Design the pin that joins a hydraulic cylinder's base to the lever of a rail clamp. The base has two ears, nominally 16 mm thick and up to 17.3 mm as rolled, with 28 mm between them and 25 mm holes. Between the ears the lever turns through about 45 degrees on two hardened steel bushes of 25 mm bore, each bearing over 10.5 mm, centred about 6 mm from the middle. The cylinder pushes with 56 kN in service and 65.5 kN at most. The joint is greased, works in mud and rain, and must come apart in the field from either side. Fifty are needed a year.

Bending governs here. Half of 65.5 kN acts at each bush, about 16 mm from the middle of its ear, so the moment is 0.52 kN m and the stress is 516,000 / 1,507 = 342 MPa. Shear is only 68 MPa. Quenched and tempered 42CrMo4 carries this with a factor of about two.

The bushes are hard, so the pin has to be hard too. It is turned, induction hardened between its grooves and ground to 24.85 mm, which leaves 0.15 mm of play.

A circlip at each end lets it be driven out either way. The grooves start 31.5 mm from the middle; an ear of the thickest plate reaches 31.3 mm, so the clips always go on. The 76 mm length leaves 5.2 mm of steel outside each groove, and 1 mm chamfers ease entry.

The part in build123d (millimetres):

```python
"""Tail pin."""

from build123d import *

PIN_D = 25
PIN_PLAY = 0.15
PIN_CHAMFER = 1
TAIL_PIN_L, CLIP_Y = 76, 31.5  # the circlips clear ears of the thickest plate
CLIP_GROOVE_D = 23.9
CLIP_GROOVE_W = 1.3


def turned(*profile, mode=Mode.ADD):
    """Revolves a profile of (diameter, z) corners about Z."""
    with BuildSketch(Plane.XZ) as section:
        Polygon(*[(d / 2, z) for d, z in profile], align=None)
    revolve(section.sketch, Axis.Z, mode=mode)


def ring(inside, outside, z, width, mode=Mode.ADD):
    turned((inside, z), (outside, z), (outside, z + width), (inside, z + width), mode=mode)


with BuildPart() as pin:
    Cylinder((PIN_D - PIN_PLAY) / 2, TAIL_PIN_L)
    chamfer(pin.edges().filter_by(GeomType.CIRCLE), PIN_CHAMFER)
    for z in (CLIP_Y, -CLIP_Y - CLIP_GROOVE_W):
        ring(CLIP_GROOVE_D, PIN_D, z, CLIP_GROOVE_W, Mode.SUBTRACT)

result = pin.part
```
